In the tail of a small quadcopter, one upright plate carries the video transmitter on one face and the radio receiver on the other. Floor and roof are 30 mm apart, and each 2 mm deck has two slots of 5.8 x 2.1 mm. Taking the rear slot's centre as datum, the other is 14.8 mm ahead. The transmitter spans −14.7 to 15.3 mm and the receiver −5.7 to 18.3 mm; both are 14 mm tall, from 11.35 mm above the floor, and are bound on with cable ties 3.6 mm wide and 1.1 mm thick. A battery strap, 1.2 mm thick, crosses under the roof from 21.8 mm forward. The antenna tugs at the transmitter in crashes. Output is 300 a year, and the part should be light.

Two radio modules of a few grams need a light, insulating carrier, so this is 2 mm phenolic laminate routed from sheet.

Tabs 5.76 mm wide enter the deck slots above and below. The shoulders stand 0.04 mm proud of the 30 mm gap at each end, and the decks clamp them when screwed together. No bracket or screw is needed.

Each tie passes through a pair of 5 x 1.8 mm slots. Their inner edges are 14 mm apart, the height of the modules, so the tie draws straight across and resists the antenna's tug. The pairs sit at −2.2 and 9.5 mm, where both modules overlap.

Ahead of the front tab the top edge drops to 27.5 mm. That leaves 1.3 mm under the battery strap. A 7 x 16 mm window lightens this front part.

The part in FreeCAD (millimetres):

```python
"""Rear plate, drawn lying flat: X points forward, Y up from the floor.

The rear slot's centre is at X = -75.3. Z_BOTTOM, Z_ARM and VTX_Z are heights above the ground, which is 3.65 below the floor.
"""

import math

import FreeCAD as App
import Part
from FreeCAD import Vector

PLATE_T = 2
STANDOFF_L = 30
M3_HEAD_H = 1.65
Z_BOTTOM = M3_HEAD_H  # the quadcopter stands on its screw heads
Z_ARM = Z_BOTTOM + PLATE_T
SLOT = (5.8, 2.1)  # between its flats; the sheet is picked to 0.05
TAB_L = SLOT[0] - 0.04  # pushed in by hand
PINCH = 0.04  # each shoulder of an upright plate stands so far proud of the standoffs: the frame's screws clamp it
RELIEF_R = 0.8
REAR_X = (-82, -42)  # outline
REAR_TAB_XS = (-75.3, -60.5)
REAR_STEP = (-55, 2.5)  # lowered for the rear strap
REAR_WINDOW = (-49, 7, 16)
RADIO_TIE_XS = (-77.5, -65.8)  # two ties bind transmitter and receiver to the rear plate
RADIO_TIE_SLOT = (5, 1.8)
LEAD_IN = 0.3
VTX_Z = (15, 29)


def rounded(corners):
    """A polygon from (x, y, corner radius), as a list of points and three-point arcs."""
    points = [Vector(x, y, 0) for x, y, r in corners]
    outline = []
    for i, (x, y, r) in enumerate(corners):
        p = points[i]
        if not r:
            outline.append([p])
            continue
        u = (points[i - 1] - p).normalize()
        v = (points[(i + 1) % len(points)] - p).normalize()
        half = u.getAngle(v) / 2
        setback = r / math.tan(half)
        middle = p + (u + v).normalize() * (r / math.sin(half) - r)
        outline.append([p + u * setback, middle, p + v * setback])
    return outline


def extruded(outline):
    """A sheet with this outline: its points and arcs are joined by lines."""
    edges = []
    for piece, following in zip(outline, outline[1:] + outline[:1]):
        if len(piece) == 3:
            edges.append(Part.Arc(*piece).toShape())
        edges.append(Part.makeLine(piece[-1], following[0]))
    return Part.Face(Part.Wire(edges)).extrude(Vector(0, 0, PLATE_T))


def rounded_slot(x, y, length, width, r):
    """A rectangular opening with round corners, centred on (x, y)."""
    dx, dy = length / 2, width / 2
    return extruded(rounded([(x - dx, y - dy, r), (x + dx, y - dy, r), (x + dx, y + dy, r), (x - dx, y + dy, r)]))


LOW, HIGH = -PINCH, STANDOFF_L + PINCH  # the shoulders of an upright plate


def tab(x, shoulder, end, d):
    """One tab and its two reliefs; d is the drawing direction along X: 1 below, -1 above."""
    a = TAB_L / 2
    return [
        [Vector(x - d * (a + 2 * RELIEF_R), shoulder, 0), Vector(x - d * (a + RELIEF_R), shoulder + d * RELIEF_R, 0), Vector(x - d * a, shoulder, 0)],
        [Vector(x - d * a, end + d * LEAD_IN, 0)],
        [Vector(x - d * (a - LEAD_IN), end, 0)],
        [Vector(x + d * (a - LEAD_IN), end, 0)],
        [Vector(x + d * a, end + d * LEAD_IN, 0)],
        [Vector(x + d * a, shoulder, 0), Vector(x + d * (a + RELIEF_R), shoulder + d * RELIEF_R, 0), Vector(x + d * (a + 2 * RELIEF_R), shoulder, 0)],
    ]


def tabbed(corners, tab_xs):
    """An upright plate with tabs above and below, relieved at their roots.

    The corners run counterclockwise from the lower left to the upper left.
    """
    outline = rounded(corners)
    below, above = [], []
    for x in sorted(tab_xs):
        below += tab(x, LOW, -PLATE_T, 1)
    for x in sorted(tab_xs, reverse=True):
        above += tab(x, HIGH, STANDOFF_L + PLATE_T, -1)
    return extruded(outline[:1] + below + outline[1:-1] + above + outline[-1:])


rear, front = REAR_X
step_x, step = REAR_STEP
low = STANDOFF_L - step
plate = tabbed([(rear, LOW, 1), (front, LOW, 1), (front, low, 3), (step_x + 0.5, low, 1), (step_x, HIGH, 0), (rear, HIGH, 1)], REAR_TAB_XS)
plate = plate.cut(rounded_slot(REAR_WINDOW[0], low / 2, *REAR_WINDOW[1:], 2))
for x in RADIO_TIE_XS:
    for z, side in zip(VTX_Z, (-1, 1)):
        plate = plate.cut(rounded_slot(x, z - Z_ARM + side * RADIO_TIE_SLOT[1] / 2, *RADIO_TIE_SLOT, RELIEF_R))

result = plate
Part.show(result)
```
